A robot's wrist swings ±110° between two cheeks. A reducer carries it on one side. This part is its pivot on the other, and lets two cables through.

Measure along the axis from the floor of the seat in the aluminium wrist body. The seat is Ø50 and 3 deep, with a Ø36 cable hole and four M3 threads, 12 deep, on a Ø43 circle. A lip seal for a Ø50 shaft sits in the cheek from 5 to 12, and is there before this part goes in from outside. A 50 × 65 × 7 ball bearing belongs at 14 to 21; its inner ring is 57.5 across. The cheek's outer face is at 29.

The worst radial load at the bearing is about 400 N. Coolant reaches the seal. 300 a year.

Seat, seal and bearing all have a 50 mm bore or shaft, so the pivot is nearly a plain sleeve. What matters is how they go on. The spigot and seal track are Ø49.96, and the bearing seat beyond them is Ø50.015. The bearing therefore slides over the track and is pressed only on the last stretch, up to a Ø54 collar that touches just the inner ring.

The bore is Ø36, like the cable hole, with a rounded outer mouth. Four Ø3.4 holes run through the wall and leave 1.8 mm on each side. That is enough: 400 N × 17.5 mm = 7 N m gives less than 1 MPa in this ring.

It is 24 mm long and ends inside the cheek. I turn it from C45, which gives the lip a harder track than aluminium would. Spigot, track and seat are cut in one chucking, so they run true to each other. It is blackened. A bead of liquid sealant is laid in the corner of the wrist body's seat before the sleeve goes in: coolant would otherwise creep through the spigot's 0.04 mm play, past the lip seal and into the cable hole. The spigot itself goes in dry, as the lip would wipe sealant off it and be fouled.

CAD program (build123d, mm):

```python
"""Trunnion. z runs outward along the pivot's axis from the wrist's centre; the floor of the seat in the wrist body is at z = 41."""

import math
from typing import NamedTuple
from build123d import *

XP = (1, 0, 0)
YP = (0, 1, 0)
ZP = (0, 0, 1)
UP = (Align.CENTER, Align.CENTER, Align.MIN)
DOWN = (Align.CENTER, Align.CENTER, Align.MAX)
STOCK = 3  # on cast faces that are machined
LEAD_IN = 0.6  # chamfer at seats and spigots
PILOT_PLAY = 0.04  # off the diameter of each spigot
PITCH = {3: 0.5, 4: 0.7, 5: 0.8, 6: 1, 8: 1.25, 10: 1.5, 12: 1.75, 14: 2, 16: 1.5, 20: 1.5, 25: 1.5}
TAP_DRILL = {3: 2.5, 4: 3.3, 5: 4.2, 6: 5, 8: 6.8, 10: 8.5, 12: 10.2, 16: 14.5, 20: 18.5}
CLEAR = {3: 3.4, 4: 4.5, 5: 5.5, 6: 6.6, 8: 9, 10: 11, 12: 13.5, 14: 15.5}


class Cut(NamedTuple):
    """A machined feature. A face or spigot is cleared from depth above its points; all else goes in by depth."""

    name: str
    kind: str  # face, spigot, edge, pocket, slot (an arc through its three points), seat, bore, sink, drill, ream, tap
    way: tuple  # toward the tool
    at: list
    size: object  # a diameter, (long, wide, corner radius), or a spigot's (diameter, diameter cleared)
    depth: float = 2 * STOCK
    cored: float = 0  # diameter that is open before the cut


def facing(point, way):
    """The plane at a point that looks along way; its x is the piece's x, or y if it looks along x."""
    return Plane(origin=point, x_dir=YP if abs(way[0]) > 0.5 else XP, z_dir=way)


def ring(centre, way, circle, count, start=0):
    """Points evenly spaced on a bolt circle."""
    turns = [math.radians(start + 360 * k / count) for k in range(count)]
    return [tuple(facing(centre, way).from_local_coords((circle / 2 * math.cos(t), circle / 2 * math.sin(t)))) for t in turns]


def drilled_depth(cut):
    """A tapped hole is drilled three pitches past its thread."""
    return cut.depth + 3 * PITCH[cut.size]


def machine(cuts):
    """Takes the features out of the part that is being built."""
    for cut in cuts:
        if cut.kind == "slot":
            add(arc_slot(cut), mode=Mode.SUBTRACT)
            continue
        with Locations(*[facing(p, cut.way).location for p in cut.at]):
            align = UP if cut.kind == "face" else DOWN
            if cut.kind == "spigot":
                r, far, high = cut.size[0] / 2, cut.size[1] / 2, cut.depth
                add(turned([(r, 0), (far, 0), (far, high + STOCK), (r - LEAD_IN, high + STOCK), (r - LEAD_IN, high), (r, high - LEAD_IN)]), mode=Mode.SUBTRACT)
            elif isinstance(cut.size, tuple):
                add(slab(*cut.size, cut.depth if cut.kind == "face" else -cut.depth), mode=Mode.SUBTRACT)
            elif cut.kind == "seat":
                r = cut.size / 2
                add(turned([(0, 0), (r + LEAD_IN, 0), (r, -LEAD_IN), (r, -cut.depth), (0, -cut.depth)]), mode=Mode.SUBTRACT)
            elif cut.kind == "tap":
                r, core, floor = cut.size / 2, TAP_DRILL[cut.size] / 2, -drilled_depth(cut)
                add(turned([(0, 0), (r, 0), (r, -cut.depth), (core, -cut.depth), (core, floor), (0, floor)]), mode=Mode.SUBTRACT)
            else:
                Cylinder(cut.size / 2, cut.depth, align=align, mode=Mode.SUBTRACT)


def arc_slot(cut):
    mouth = facing(cut.at[1], cut.way)
    with BuildPart(mode=Mode.PRIVATE) as solid:
        with BuildSketch(mouth):
            SlotArc(Edge.make_three_point_arc(*[mouth.to_local_coords(Vector(p)) for p in cut.at]), cut.size)
        extrude(amount=cut.depth, dir=-mouth.z_dir)
    return solid.part


def turned(profile, corners=(), at=Plane.XY):
    """A solid of revolution about z through (radius, z) points; corners lists (point, radius) to round."""
    with BuildPart(mode=Mode.PRIVATE) as solid:
        with BuildSketch(Plane.XZ) as half:
            with BuildLine():
                Polyline(*profile, close=True)
            make_face()
            for point, radius in corners:
                fillet(half.vertices().sort_by_distance(point)[0], radius)
        revolve(axis=Axis.Z)
    return at.location * solid.part


def slab(long, wide, corner, high, taper=0, at=Plane.XY):
    """A block with round corners that stands on a plane, or hangs under it."""
    with BuildPart(mode=Mode.PRIVATE) as solid:
        with BuildSketch(at):
            RectangleRounded(long, wide, corner)
        extrude(amount=high, taper=taper)
    return solid.part


J5_BEARING = (50, 65, 7)
J5_BEARING_Y = 55
TRUNNION_CIRCLE = 43
TRUNNION_BORE = 36
TRUNNION_Y = 41
TRUNNION_GRIP = 0.015
TRUNNION_END = J5_BEARING_Y + J5_BEARING[2] + 3
TRUNNION_OUTSIDE = [(J5_BEARING[0] / 2 - LEAD_IN, TRUNNION_Y), (J5_BEARING[0] / 2 - PILOT_PLAY / 2, TRUNNION_Y + LEAD_IN), (J5_BEARING[0] / 2 - PILOT_PLAY / 2, J5_BEARING_Y - 1), ((J5_BEARING[0] + TRUNNION_GRIP) / 2, J5_BEARING_Y),
                    ((J5_BEARING[0] + TRUNNION_GRIP) / 2, TRUNNION_END - 3), (27, TRUNNION_END - 3), (27, TRUNNION_END)]
TRUNNION_MOUTH = 1.2
TRUNNION_CUTS = [Cut("screw holes", "drill", ZP, ring((0, 0, TRUNNION_END), ZP, TRUNNION_CIRCLE, 4, 45), CLEAR[3], TRUNNION_END - TRUNNION_Y)]

with BuildPart() as trunnion:
    add(turned([*TRUNNION_OUTSIDE, (TRUNNION_BORE / 2, TRUNNION_END), (TRUNNION_BORE / 2, TRUNNION_Y)], [((TRUNNION_BORE / 2, TRUNNION_END), TRUNNION_MOUTH)]))
    machine(TRUNNION_CUTS)

result = trunnion.part
```
